The switch's drive shaft enters a gas-filled epoxy tank through a removable seal cartridge. Your part is the lining, cast into the tank wall, that receives the cartridge.

Datum is the face on which the cartridge's flange seats, on the shaft's axis. The flange is 66 mm in diameter, with four M4 screws on a 56 mm circle at 45° to the vertical, entering 9.5 mm. The spigot behind it is 35.96 mm in diameter and 48 mm long. It carries an O-ring of 2.5 mm cord, 38 mm in, on a 32 mm groove floor. The ring must go in without being cut.

A 6 mm earthing spring presses on the datum face 28 mm above the axis, so that face must conduct. The tank's inner wall is 50 mm behind the datum, and the resin boss is 84 mm across. Warm gas at 1.2 bar pushes the cartridge outward with 0.12 × 1,018 = 122 N. We build 600 a year.

Resin alone would give the cartridge neither a fine bore nor lasting M4 threads, so a turned aluminium sleeve is cast in. Bare aluminium also conducts to the earthing spring.

The bore is 36 mm right through the 50 mm length. That leaves the spigot 0.04 mm of play and squeezes the O-ring from 2.5 to 2 mm, or 20%. A cone from 38 mm down to 36 mm over the first 3 mm leads the ring in. Bore and seat are cut in one chucking, so they are square to each other.

The front flange is 66 mm in diameter, to match the cartridge's, and 18 mm thick. The M4 holes are threaded 11 mm deep and end about 4 mm short of its back, so they open no path for gas or resin.

Behind the flange the sleeve narrows to 46 mm, then widens to 50 mm for the last 12 mm. Resin fills the waist and locks it lengthwise. The wide end is knurled against turning, though drawn plain.

Waist and knurl hold the sleeve but don't seal it: between bare metal and resin, gas could creep out round the outside of the O-ring. So before casting, all that will lie in the resin is grit-blasted and primed, which makes the bond gas-tight. Bore, datum face and threads are masked and stay bare.

CAD program (OpenSCAD, mm):

```openscad
// Shaft sleeve.
// What lies in the resin is grit-blasted and primed before casting, so that the bond is gas-tight.
// Bore, datum face and threads stay bare.

$fn = 96;

SEAT_X = -613;  // ends of the cast-in sleeve
INNER_WALL_X = -563;
SLEEVE_NECK_D = 50;
SLEEVE_FLANGE_T = 18;
SLEEVE_KNURL_L = 12;
CARTRIDGE_D = 36;
CARTRIDGE_FLANGE_D = 66;
CARTRIDGE_SCREWS = 4;
CARTRIDGE_PCD = 56;
CARTRIDGE_THREAD = [4, 11];  // size, depth
PITCH = 0.7;  // M4
TAP_DRILL = 3.3;  // M4
DRILL_POINT = 118;  // degrees
TAP_RUNOUT = 3;  // pitches drilled beyond a blind thread
MOUTH = 0.3;  // chamfer of a hole
FLANGE_FILLET = 2;
eps = 0.01;

function drill_tip(d) = d / 2 / tan(DRILL_POINT / 2);

// A blind tapped hole from z = 0 downward, with its chamfer and core hole.
module tapped(size, depth) {
    core_depth = depth + TAP_RUNOUT * PITCH;
    rotate_extrude()
        polygon([
            [0, eps],
            [size / 2 + MOUTH, eps],
            [size / 2 + MOUTH, 0],
            [size / 2, -MOUTH],
            [size / 2, -depth],
            [TAP_DRILL / 2, -depth],
            [TAP_DRILL / 2, -core_depth],
            [0, -core_depth - drill_tip(TAP_DRILL)]
        ]);
}

module shaft_sleeve() {
    length = INNER_WALL_X - SEAT_X;
    flange = CARTRIDGE_FLANGE_D / 2;
    neck = SLEEVE_NECK_D / 2;
    bore = CARTRIDGE_D / 2;

    difference() {
        rotate_extrude()
            polygon(concat(
                [[0, 0], [flange, 0]],
                [for (i = [0:24])
                    let (a = i * 90 / 24)
                    [flange - FLANGE_FILLET + FLANGE_FILLET * cos(a),
                     SLEEVE_FLANGE_T - FLANGE_FILLET + FLANGE_FILLET * sin(a)]],
                [[neck - 2, SLEEVE_FLANGE_T],
                 [neck - 2, length - SLEEVE_KNURL_L],
                 [neck, length - SLEEVE_KNURL_L],
                 [neck, length],
                 [0, length]]
            ));

        // bore, with a lead-in for the O-ring
        rotate_extrude()
            polygon([
                [0, -eps],
                [bore + 1, -eps],
                [bore + 1, 0],
                [bore, 3],
                [bore, length + eps],
                [0, length + eps]
            ]);

        for (i = [0:CARTRIDGE_SCREWS - 1])
            rotate([0, 0, (i + 0.5) * 360 / CARTRIDGE_SCREWS])
                translate([CARTRIDGE_PCD / 2, 0, 0])
                    rotate([180, 0, 0])
                        tapped(CARTRIDGE_THREAD[0], CARTRIDGE_THREAD[1]);
    }
}

shaft_sleeve();
```
